The wrist body swings on a welding robot's bend axis and carries the turning tool flange.

Datum: where the two axes cross; x along the tool axis, y along the bend axis.

- Bend hub: face at y −39.5, 32 mm spigot 3 mm long, M5 threads six on 41, 3 mm dowels two on 44.
- The gear case round the hub stands still: its seal ring, 84 mm across, ends at y −40, and the case itself at y −44.15.
- Tool bearing 60 × 76 × 8, front at x 62; clamp ring, six M3 on 86.
- Bevel wheel on the bend axis, 81.4 mm across, back at y −34, with a 22 mm hub on to y −39; its mate on the tool axis, 65.4 mm.
- The torch cable arrives from behind, from any angle to ±140°: leave that side open.
- A cap closes the gears on faces x 42.5 and y −25: M4 at (y, z) (28, ±28), (−17, ±38); 3 mm dowels (14, ±39.5); M3 four on 91.5 round the bend axis, at ±82° and ±144° from x.
- An M8 grease drain from the bevel wheel's room; two M4 holes for a user's clip on the face z 50, at (x, y) (21, −32), (33, −32); a 3 mm zero mark for each axis.
- 10 kg, 175 mm from the bend axis.
- 800 a year.

The cable needs the space behind the tool, so the body can be held on one side only. It becomes an angle: a plate on the bend hub, and a ring round the tool bearing. A356 keeps the arm's end light. Investment casting gives the angle near its final shape, and both gear rooms are then machined.

The plate is 14.5 mm thick. An 83 mm room for the bevel wheel leaves a 5 mm floor on the hub. The wheel runs 0.5 mm above that floor, so the six M5 screws are countersunk flush.

The ring is 100 mm high and about 19 mm deep. Holes apart, its wall is 5 mm at the thinnest, beside the 76 mm bearing bore. That seat is 0.15 mm shallower than the bearing, so the clamp ring grips the bearing.

The cap's M4 holes are 11 mm deep, with 9 mm of thread; the screws enter 8 mm. At 12 mm deep, the two at (28, ±28) would run 0.5 mm past the floor of that seat and cut 0.05 mm into its wall. At 11 mm their full diameter ends 0.5 mm short of the floor.

Both faces for the cap are cut in one setting, because a single cap must seal on the two at once.

CAD program (CadQuery, mm):

```python
"""Wrist body."""

import math
import cadquery as cq


def circle(d, count, first=0):
    angles = [math.radians(first + 360 * k / count) for k in range(count)]
    return [(d / 2 * math.cos(a), d / 2 * math.sin(a)) for a in angles]


NIP = 0.15  # a bearing ring stands this proud of its seat, so that the screws clamp it whatever the tolerances
END_FLOAT = 0.3
LEAD_IN = 0.5
J6_BEARING = (60, 76, 8)
PLATE_R, PLATE_IN, PLATE_FLOOR, PLATE_OUT, WHEEL_ROOM = 50, 25, 34.5, 39.5, 83
HUB_PILOT = 32
HUB_ENDS = (36.5, 61)
SEAL_SEAT = 27
RING_BACK = 42.5
RING_FRONT = 62
BEVEL_ROOM = 68
PLATE_BACK = [(-24, PLATE_R), (-PLATE_R, 24), (-PLATE_R, -24), (-24, -PLATE_R)]
RING_OUTLINE = [(50, -24), (50, 24), (24, 50), (-34, 50), (-43, 36), (-43, -36), (-34, -50), (24, -50)]
WRIST_BOLTS = circle(41, 6, 30)
WRIST_DOWELS = circle(44, 2, 14)
LID_BOLTS = [spot for angle in (82, 144, -144, -82) for spot in circle(91.5, 1, angle)]
CAP_BOLTS = [(28, 28), (28, -28), (-17, 38), (-17, -38)]
CAP_DOWELS = [(14, 39.5), (14, -39.5)]
EDGE_BOLTS = [(21, -32), (33, -32)]  # they fill the holes for a user's clip
J6_RETAINER_BOLTS = circle(86, 6, 30)


def drilled(plane, spots, d, deep, tap=0, thread=0):
    """Holes of full diameter to that depth; threads are drawn at their major diameter."""
    mouth = [(tap / 2, 0), (tap / 2, -thread), (d / 2, -thread)] if tap else [(d / 2, 0)]
    tip = d / 2 * math.tan(math.radians(20))
    drill = (
        cq.Workplane("XZ")
        .polyline([(0, 0), *mouth, (d / 2, -deep), (0, -deep - tip)])
        .close()
        .revolve(360, (0, 0), (0, 1))
        .val()
    )
    return cq.Workplane(plane).pushPoints(spots).eachpoint(lambda loc: drill.moved(loc), True)


# The faces to work on; each normal points out of the metal
front_x = RING_FRONT - NIP
inner = cq.Plane(origin=(0, -PLATE_IN, 0), xDir=(1, 0, 0), normal=(0, 1, 0))
floor = cq.Plane(origin=(0, -PLATE_FLOOR, 0), xDir=(1, 0, 0), normal=(0, 1, 0))
outer = cq.Plane(origin=(0, -PLATE_OUT, 0), xDir=(1, 0, 0), normal=(0, -1, 0))
front = cq.Plane(origin=(front_x, 0, 0), xDir=(0, 1, 0), normal=(1, 0, 0))
back = cq.Plane(origin=(RING_BACK, 0, 0), xDir=(0, 1, 0), normal=(-1, 0, 0))
top = cq.Plane(origin=(0, 0, PLATE_R), xDir=(1, 0, 0), normal=(0, 0, 1))

plate = (
    cq.Workplane("XZ", origin=(0, -PLATE_IN, 0))
    .polyline(PLATE_BACK + [(RING_BACK, -PLATE_R), (RING_BACK, PLATE_R)])
    .close()
    .extrude(PLATE_OUT - PLATE_IN)
    .edges("|Y")
    .filter(lambda e: e.Center().x < 0)
    .fillet(10)
)
ring = (
    cq.Workplane("YZ", origin=(RING_BACK, 0, 0))
    .polyline(RING_OUTLINE)
    .close()
    .extrude(front_x - RING_BACK)
    .edges("|X")
    .filter(lambda e: e.Center().y > 0)
    .fillet(6)
    .edges("|X")
    .filter(lambda e: e.Center().y < 0)
    .fillet(4)
)
body = plate.union(ring)

# Hub pilot and wheel room, about the y axis
pilot_end = -HUB_ENDS[0] + END_FLOAT
wheel_bore = (
    cq.Workplane("XY")
    .polyline([
        (0, -PLATE_OUT),
        (HUB_PILOT / 2 + LEAD_IN, -PLATE_OUT),
        (HUB_PILOT / 2, -PLATE_OUT + LEAD_IN),
        (HUB_PILOT / 2, pilot_end),
        (12, pilot_end),
        (12, -PLATE_FLOOR),
        (WHEEL_ROOM / 2, -PLATE_FLOOR),
        (WHEEL_ROOM / 2, -PLATE_IN),
        (0, -PLATE_IN),
    ])
    .close()
    .revolve(360, (0, 0), (0, 1))
)

# Bearing seat and bevel room, about the x axis
seat_x = RING_FRONT - J6_BEARING[2]
bevel_end = front_x - (RING_FRONT - SEAL_SEAT - 3)
bevel_bore = (
    cq.Workplane("XY")
    .polyline([
        (front_x, 0),
        (front_x, J6_BEARING[1] / 2 + LEAD_IN),
        (front_x - LEAD_IN, J6_BEARING[1] / 2),
        (seat_x, J6_BEARING[1] / 2),
        (seat_x, BEVEL_ROOM / 2),
        (bevel_end, BEVEL_ROOM / 2),
        (bevel_end, 0),
    ])
    .close()
    .revolve(360, (0, 0), (1, 0))
)
body = body.cut(wheel_bore).cut(bevel_bore)

# Countersunk screws and dowels of the hub
body = body.copyWorkplane(cq.Workplane(floor)).pushPoints(WRIST_BOLTS).cskHole(5.5, 2.24 * 5, 90)
body = body.copyWorkplane(cq.Workplane(outer)).pushPoints(WRIST_DOWELS).hole(3.03, 6)

# Drain, through the bevelled corner of the plate
reach = (52 + 8) * math.cos(math.radians(45))
drain = cq.Plane(origin=(-reach, -32, reach), xDir=(0, 1, 0), normal=(-1, 0, 1))
body = body.cut(drilled(drain, [(0, 0)], 6.8, 13 + 8, tap=8, thread=10 + 8))

# Each axis has a zero hole on both sides of its joint. They lie in line at its zero, where a two-pin gauge enters them
upper_zero = cq.Plane(origin=(0, 5 - PLATE_OUT, PLATE_R + 2), xDir=(1, 0, 0), normal=(0, 0, 1))
lower_zero = cq.Plane(origin=(RING_FRONT - 6, 0, -PLATE_R - 2), xDir=(1, 0, 0), normal=(0, 0, -1))
body = body.cut(drilled(upper_zero, [(0, 0)], 3, 5))
body = body.cut(drilled(lower_zero, [(0, 0)], 3, 5))

# Dowels and screws of the cap
body = body.copyWorkplane(cq.Workplane(front)).pushPoints(CAP_DOWELS).hole(2.98, RING_FRONT - RING_BACK + 1)
body = body.cut(drilled(back, CAP_BOLTS, 3.3, 11, tap=4, thread=9))  # at 12 deep, two of them would cut into the bearing's seat

# Tapped holes for the lid, a user's clip and the bearing's retainer
body = body.cut(drilled(inner, LID_BOLTS, 2.5, 9, tap=3, thread=7))
body = body.cut(drilled(top, EDGE_BOLTS, 3.3, 10, tap=4, thread=8))
body = body.cut(drilled(front, J6_RETAINER_BOLTS, 2.5, 13, tap=3, thread=11))

result = body
```
